- Closes a vertical slurry pump, carries its shaft and supports its motor.
- Datum: joint face with the casing, up positive; 0° points rearward.
- Casing: 150 mm bore, in which the impeller's back turns 13 mm below the joint; six M8 threads on 89 mm radius, the first at 50°.
- Motor: seat at 119, pilot 80, four M8 screws on a 103 mm circle, the first at 70°.
- Bearings: 52 mm outside, from 26 to 42.25; 72 mm outside, from 83.75 to 102, with shim and circlip above.
- Face seal: fixed ring 40 × 7.5 mm, its face at 10.
- Oil bath between seal and motor; M10 × 1 plugs to fill high and drain low.
- A wire loop on two M5 screws, 50 mm from the axis on the 115° side: heights 46 and 107, the upper one 20.5 mm sideways.
- 3,900 rpm, 58 N m, 3.5 bar below. Submerged in silt.
- 50 yearly.

One body should align both bearings, seal and motor. Sand-cast iron gives its flanges, bosses and hollow barrel in one piece, and 50 a year justify a pattern with core boxes. The mould parts at the lower flange. Above it the motor flange overhangs the barrel by up to 18 mm and the drain's boss juts out, so cores must shape the outside between the flanges.

From the seal's waist upward the bores only widen: 52, 66, 72 and 80 mm. Both bearing seats and the motor pilot can therefore be turned from one end, in line. The barrel is 96 mm across, so 15 mm of wall surrounds the 66 mm oil bath. A 100 mm square flange carries the motor.

The lower flange is 7 mm thick, with six small ears. Pressure lifts it with 0.35 × 17,670 = 6.2 kN, or 1 kN per screw. Over the 11 mm from dome to screws it bends to about 17 MPa.

Grooves take O-rings at casing and motor. The drain's boss stands out to 81 mm radius, where a key can reach its plug. The outside is painted.

CAD program (CadQuery, mm):

```python
"""Bearing housing. The joint face with the casing, the brief's datum, lies at z = 36."""

import math
import cadquery as cq

CLEAR = {3: 3.4, 4: 4.5, 5: 5.5, 6: 6.6, 8: 9, 10: 11, 12: 13.5, 16: 17.5}  # ISO 273 medium
EDGE = 0.5  # lead-in chamfer
CASING_R, CASING_TOP = 88, 36  # the joint with the bearing housing
EARS, EAR_FIRST, EAR_R = 6, 50, 89
EAR_D, EAR_BLEND = 20, 20
VOLUTE_ROOF = 25
SPIGOT_D, SPIGOT_PLAY = 150, 0.2
IMPELLER_TOP = 23
BARREL_R = 48  # the bearing housing
COVER_FLANGE_T = 7
DOME_R, DOME_Z, DOME_ROUND = 78, 55, 8
STEP_R, STEP_Z = 58, (60, 66)  # a step between dome and barrel
BUTTON_D, BUTTON_R, BUTTON_TURN, BUTTON_Z = 18, 67, 278, 58  # a cast pad on the dome
SQUARE, SQUARE_R, SQUARE_Z = 100, 12, 129  # its motor flange
MOTOR_Z, MOTOR_TURN = 155, 25
MOTOR_PILOT = 80
MOTOR_BOLT_R = 51.5
PUMP_SHAFT = 25
FACE_SEAL_L = 23
SEAT_D = 40
SEAT_T = 7.5
TAPER, TAPER_Z = (25, 52, 16.25), 62
UPPER, UPPER_Z = (35, 72, 18.25), 138
SHIM = (56, UPPER[1], 1)  # DIN 988; its thickness is chosen to leave the bearings 0 to 0.03 of end float
PILOT_GROOVE = (84, MOTOR_Z - 6, 3.3)
FILLER_Z = 112
FILLER_TURN = 70
FILLER = (10, 1)
DRAIN_Z, DRAIN_TURN, DRAIN_BOSS, DRAIN_BORE = 58, 80, (20, 81), 6  # a second plug, at the bottom of the bath
GUIDE_R = 20
GUIDE_BEND = 130
GUIDE_TURN, GUIDE_Z, GUIDE_LEGS = MOTOR_TURN + 90, 82, (29, 37)  # its legs lie on a boss of the barrel and on a side of the motor flange
GUIDE_BOSS = 18
GUIDE_TAP = 11


def polar(r, degrees, centre=(0, 0)):
    return centre[0] + r * math.cos(math.radians(degrees)), centre[1] + r * math.sin(math.radians(degrees))


def ring_of(r, count, first=0):
    return [polar(r, first + k * 360 / count) for k in range(count)]


def level(z):
    return cq.Plane.XY(origin=(0, 0, z))


def facing(turn, r, z):
    """A plane that faces outward at that turn about the axis; its y points up."""
    return cq.Plane(origin=(*polar(r, turn), z), xDir=(*polar(1, turn + 90), 0), normal=(*polar(1, turn), 0))


def pegs(plane, places, d, depth):
    """Cylinders that go down from their places on the plane; tapped holes are drawn at the thread's diameter."""
    return cq.Workplane(plane).pushPoints(places).circle(d / 2).extrude(-depth)


def turned(*points):
    """A round piece from half its section, as (radius, z)."""
    return cq.Workplane("XZ").polyline(points).close().revolve(360, (0, 0, 0), (0, 1, 0))


def steps(*rounds, start=0, bore=False):
    """The outline of a shaft or a bore from (diameter, end z) in turn; ends and outside corners are chamfered."""
    points, way = [], -1 if bore else 1
    for k, (d, end) in enumerate(rounds):
        r = d / 2
        stands_out = [not 0 <= j < len(rounds) or way * (d - rounds[j][0]) > 3 * EDGE for j in (k - 1, k + 1)]
        points += [(r - way * EDGE, start), (r, start + EDGE)] if stands_out[0] else [(r, start)]
        points += [(r, end - EDGE), (r - way * EDGE, end)] if stands_out[1] else [(r, end)]
        start = end
    return points


def groove(d, z, width, from_d):
    return turned((d / 2, z), (from_d / 2, z), (from_d / 2, z + width), (d / 2, z + width))


EAR_HOLES = ring_of(EAR_R, EARS, EAR_FIRST)
SEAT_Z = IMPELLER_TOP + FACE_SEAL_L
UPPER_GROOVE = (75, UPPER_Z + SHIM[2], 2.65)  # DIN 472 72 x 2.5
PUMP_TAP, DRAFT_ANGLE = 18, 1.5
SPIGOT_GROOVE = (SPIGOT_D - 4.8, VOLUTE_ROOF + 3, 4)


def eared_outline(z, inset=0):
    """The rim of the eared flange at height z, drawn in by the inset."""
    rim, ear_r, blend = CASING_R - inset, EAR_D / 2 - inset, EAR_BLEND + inset
    # the blends' centres, seen from the axis and from the ear
    reach, ear_reach = CASING_R + EAR_BLEND, EAR_D / 2 + EAR_BLEND
    a = math.degrees(math.acos((reach**2 + EAR_R**2 - ear_reach**2) / (2 * reach * EAR_R)))
    x, y = polar(reach, a)
    b = math.degrees(math.atan2(y, x - EAR_R))
    pitch = 360 / EARS

    outline = cq.Workplane(level(z)).moveTo(*polar(rim, EAR_FIRST - a))
    for k, ear in enumerate(EAR_HOLES):
        turn = EAR_FIRST + k * pitch
        before, after = polar(reach, turn - a), polar(reach, turn + a)
        outline = (
            outline
            .threePointArc(polar(blend, turn - (a + b) / 2 + 180, before), polar(ear_r, turn - b, ear))
            .threePointArc(polar(ear_r, turn, ear), polar(ear_r, turn + b, ear))
            .threePointArc(polar(blend, turn + (a + b) / 2 + 180, after), polar(rim, turn + a))
            .threePointArc(polar(rim, turn + pitch / 2), polar(rim, turn + pitch - a))
        )
    return outline.close().val()


def eared_flange(top, depth, draft):
    """A round flange whose ears run out into it; its rim narrows downward by the draft."""
    inset = depth * math.tan(math.radians(draft))
    return cq.Workplane(obj=cq.Solid.makeLoft([eared_outline(top - depth, inset), eared_outline(top)], True))


BATH_D = 66
HOUSING_BORES = [(56, SEAT_Z), (SEAT_D, SEAT_Z + SEAT_T), (PUMP_SHAFT + 7, TAPER_Z - 4), (TAPER[1] - 7, TAPER_Z), (TAPER[1], TAPER_Z + TAPER[2]), (BATH_D, UPPER_Z - UPPER[2]), (UPPER[1], MOTOR_Z - 8.5), (MOTOR_PILOT, MOTOR_Z)]
MOTOR_HOLES_TURNED, COVER_TOP = ring_of(MOTOR_BOLT_R, 4, 45 + MOTOR_TURN), CASING_TOP + COVER_FLANGE_T
FILLER_PLACE = facing(FILLER_TURN, BARREL_R, FILLER_Z)
DRAIN_PLACE = facing(DRAIN_TURN, DRAIN_BOSS[1], DRAIN_Z)
GUIDE_PLACE = facing(GUIDE_TURN, SQUARE / 2, GUIDE_Z)
BARREL_WALL, DRAIN_TAP, DRAIN_DEPTH = BARREL_R - BATH_D / 2 + 1, 13, DRAIN_BOSS[1] - PUMP_SHAFT / 2 - 2  # of the holes into the oil bath
GUIDE_CENTRE = (GUIDE_LEGS[0], GUIDE_R)
GUIDE_KNEE = polar(GUIDE_R, GUIDE_BEND - 90, GUIDE_CENTRE)
GUIDE_SCREWS = [(0, 0), polar(GUIDE_LEGS[1], GUIDE_BEND, GUIDE_KNEE)]


def housing_body():
    """The outside of the bearing housing."""
    spigot = (SPIGOT_D - SPIGOT_PLAY) / 2
    shoulder, root = (DOME_R - 1, DOME_Z), (BARREL_R, STEP_Z[1] + 4)
    outline = [(0, VOLUTE_ROOF), (spigot, VOLUTE_ROOF), (spigot, CASING_TOP), (DOME_R, COVER_TOP), shoulder, (STEP_R, STEP_Z[0]), (STEP_R - 2, STEP_Z[1]), root, (BARREL_R, SQUARE_Z), (0, SQUARE_Z)]
    motor_flange = (
        cq.Workplane(level(SQUARE_Z))
        .rect(SQUARE, SQUARE)
        .extrude(MOTOR_Z - SQUARE_Z)
        .edges("|Z")
        .fillet(SQUARE_R)
        .rotate((0, 0, 0), (0, 0, 1), MOTOR_TURN)
    )
    return (
        turned(*outline)
        .edges(cq.selectors.NearestToPointSelector((0, 0, shoulder[1])))
        .fillet(DOME_ROUND)
        .edges(cq.selectors.NearestToPointSelector((0, 0, root[1])))
        .fillet(4)
        .union(eared_flange(COVER_TOP, COVER_FLANGE_T, DRAFT_ANGLE))
        .union(pegs(level(BUTTON_Z), [polar(BUTTON_R, BUTTON_TURN)], BUTTON_D, BUTTON_Z - COVER_TOP))
        .union(pegs(DRAIN_PLACE, [(0, 0)], DRAIN_BOSS[0], DRAIN_BOSS[1] - BARREL_R + 10))
        .union(pegs(GUIDE_PLACE, [(0, 0)], GUIDE_BOSS, 10))
        .union(motor_flange)
    )


housing = (
    housing_body()
    .cut(turned(*steps(*HOUSING_BORES, start=VOLUTE_ROOF, bore=True), (0, MOTOR_Z), (0, VOLUTE_ROOF)))
    .cut(groove(*UPPER_GROOVE, SEAT_D))
    .cut(groove(*PILOT_GROOVE, SEAT_D))
    .cut(groove(*SPIGOT_GROOVE, SPIGOT_D + 2))
    .cut(pegs(level(COVER_TOP), EAR_HOLES, CLEAR[8], COVER_FLANGE_T))
    .cut(pegs(level(MOTOR_Z), MOTOR_HOLES_TURNED, 8, PUMP_TAP))
    .cut(pegs(FILLER_PLACE, [(0, 0)], FILLER[0], BARREL_WALL))
    .cut(pegs(DRAIN_PLACE, [(0, 0)], FILLER[0], DRAIN_TAP))
    .cut(pegs(DRAIN_PLACE, [(0, 0)], DRAIN_BORE, DRAIN_DEPTH))
    .cut(pegs(GUIDE_PLACE, GUIDE_SCREWS, 5, GUIDE_TAP))
)

result = housing
```
